The signal board of a spraying drone lies on a flat deck plate, where mist and wash water reach it. It needs a removable cover; 1,000 a year.

Measured from the cover's centre, on the plate:
- board 170 × 74 mm, centred 2.5 mm aft, its top face 9.6 mm above the plate;
- four M3 threads in the plate at ±82 mm across and ±52.5 mm fore and aft;
- a flat rubber gasket, 194 × 94 mm outside, 6 mm wide and 2 mm thick, under the cover's rim, to be squeezed to 1.6 mm and no further;
- cables leave through three rubber walls, 6 mm thick and 21 mm high, that stand on the gasket and cover its width: one in front, 148 mm long and central, and one on each side, 58 mm long and centred 2.5 mm aft. Their ends lean in by 5°.

The cover carries no load but its seals. It comes off for board repairs.

This is a plain box with seals on every side, so I mould it in ASA, which stands damp and weather and needs no paint. It measures 192 × 92 × 27 mm with 2.5 mm walls, which leaves at least 6 mm between the board and each rubber wall. Two degrees of draft let it leave the mould, and the core forms the room and the three notches for the rubber walls in the same pull.

The gasket must not depend on how hard someone turns a screw. Four ears stand outside the rim, and their feet reach 1.6 mm below it. When they touch the plate, the rubber beside them is squeezed by 0.4 mm and the screws clamp plastic on metal. The notches are cut to the rubber's nominal outline, so rubber made slightly oversize seals in them, as long as the edge above holds it down.

Midway between the ears, 164 mm apart along the back, a gasket of solid rubber would hardly be squeezed. Under the 2.5 mm rim it needs about 2 N/mm for the full 0.4 mm, and that would bow the rim up by 5 × 2 × 164⁴ / (384 × 2,200 × 9,000) = 0.95 mm (ASA 2,200 MPa; wall and a strip of roof 9,000 mm⁴). So I ask the gasket's designer for soft closed-cell rubber foam of the same size. At about 0.05 MPa it needs only 0.13 N/mm, which bows the rim by 0.06 mm.

The bare front edge is too weak even for foam. Over the 148 mm notch only 5.6 mm of wall and roof is left, about 100 mm⁴. Under the 6 mm rubber wall the foam pushes back with 0.3 N/mm, which would bow that edge by 5 × 0.3 × 148⁴ / (384 × 2,200 × 100) = 8.5 mm; so it would give way, and the middle of the front wouldn't seal. I therefore glue an aluminium angle, 10 × 10 × 2 mm and 170 mm long, on the roof along the front edge with an elastic adhesive, its upright leg in front. With 70,000 MPa and 310 mm⁴ it holds the bow to 0.09 mm, and the adhesive stretches by about 0.1 mm at its ends. Four pips on the roof keep the adhesive 1 mm thick, so that it can follow the ASA, which grows 0.5 mm more than the angle when both warm by 40 °C. With the angle the cover is 38 mm high. Over the side walls, 58 mm long, the bare edge bows by only 0.2 mm.

The model of the moulding, in CadQuery; the foam gasket and the aluminium angle are pieces of their own:

```python
"""Board hood. Its rim, z = 0, presses on the gasket until the feet of the four ears stand on the plate."""

import math
import cadquery as cq

CLEAR = {3: 3.4, 4: 4.5, 5: 5.5, 6: 6.6, 8: 9.0}
HOOD_SIZE, HOOD_Y, HOOD_R, HOOD_WALL, HOOD_DRAFT = (192, 92, 27), -24.5, 9, 2.5, 2
HOOD_SCREWS, HOOD_EAR_D, HOOD_EAR_T = [(x, y) for x in (-82, 82) for y in (-52.5, 52.5)], 9, 4
FLAT_SEAL_T = 2  # soft closed-cell rubber foam
FLAT_SEAL_ROOM = 1.6
GLAND_T = 6
GLAND_H = 21
FRONT_GLAND_L = 148
SIDE_GLAND_L = 58
SIDE_GLAND_Y = -22
# an aluminium angle 10 x 10 x 2, 170 long, is glued on the roof along the front edge; the pips keep its adhesive 1 thick
ANGLE_PIPS, ANGLE_PIP_D, ANGLE_GLUE_T = [(x, y) for x in (-60, 60) for y in (-40, -34)], 3, 1


def tan(degrees):
    return math.tan(math.radians(degrees))


def block(w, h, r, height, draft):
    """A block with round corners that stands on z = 0 and narrows toward the top."""
    outline = cq.Sketch().rect(w, h).vertices().fillet(r)
    return cq.Workplane("XY").placeSketch(outline).extrude(height, taper=draft)


def post(x, y, z0, z1, d, draft):
    """A round post that narrows from z0 toward z1."""
    height = abs(z1 - z0)
    direction = cq.Vector(0, 0, math.copysign(1, z1 - z0))
    cone = cq.Solid.makeCone(d / 2, d / 2 - height * tan(draft), height, cq.Vector(x, y, z0), direction)
    return cq.Workplane(obj=cone)


def gland_outline(length):
    top, height = length / 2 - GLAND_H * tan(5), GLAND_H + FLAT_SEAL_T - FLAT_SEAL_ROOM
    return [(-length / 2, 0), (length / 2, 0), (top, height), (-top, height)]


def hood_room():
    return block(
        HOOD_SIZE[0] - 2 * HOOD_WALL,
        HOOD_SIZE[1] - 2 * HOOD_WALL,
        HOOD_R - HOOD_WALL,
        HOOD_SIZE[2] - HOOD_WALL,
        HOOD_DRAFT,
    )


def hood_notches():
    w, d = HOOD_SIZE[0] / 2, HOOD_SIZE[1] / 2
    front = (
        cq.Workplane("XZ", origin=(0, -(d - GLAND_T), 0))
        .polyline(gland_outline(FRONT_GLAND_L))
        .close()
        .extrude(GLAND_T + 1)
        .edges("|Y and >Z")
        .fillet(3)
    )
    side = (
        cq.Workplane("YZ", origin=(w - GLAND_T, SIDE_GLAND_Y - HOOD_Y, 0))
        .polyline(gland_outline(SIDE_GLAND_L))
        .close()
        .extrude(GLAND_T + 1)
        .edges("|X and >Z")
        .fillet(3)
    )
    return [front, side, side.mirror("YZ")]


part = block(*HOOD_SIZE[:2], HOOD_R, HOOD_SIZE[2], HOOD_DRAFT).faces(">Z").edges().fillet(HOOD_WALL)

ear = block(HOOD_EAR_D, 2 * HOOD_EAR_D, 4, HOOD_EAR_T, 1)
for x, y in HOOD_SCREWS:
    part = part.union(ear.translate((x, y - math.copysign(HOOD_EAR_D / 2, y), 0)))
    part = part.union(post(x, y, 0, -FLAT_SEAL_ROOM, HOOD_EAR_D - 1, 1))

part = part.cut(
    cq.Workplane("XY", origin=(0, 0, -FLAT_SEAL_ROOM))
    .pushPoints(HOOD_SCREWS)
    .circle(CLEAR[3] / 2)
    .extrude(FLAT_SEAL_ROOM + HOOD_EAR_T)
)

part = part.cut(hood_room())
for notch in hood_notches():
    part = part.cut(notch)

for x, y in ANGLE_PIPS:
    part = part.union(post(x, y, HOOD_SIZE[2] - 1, HOOD_SIZE[2] + ANGLE_GLUE_T, ANGLE_PIP_D, 1))

result = part
```
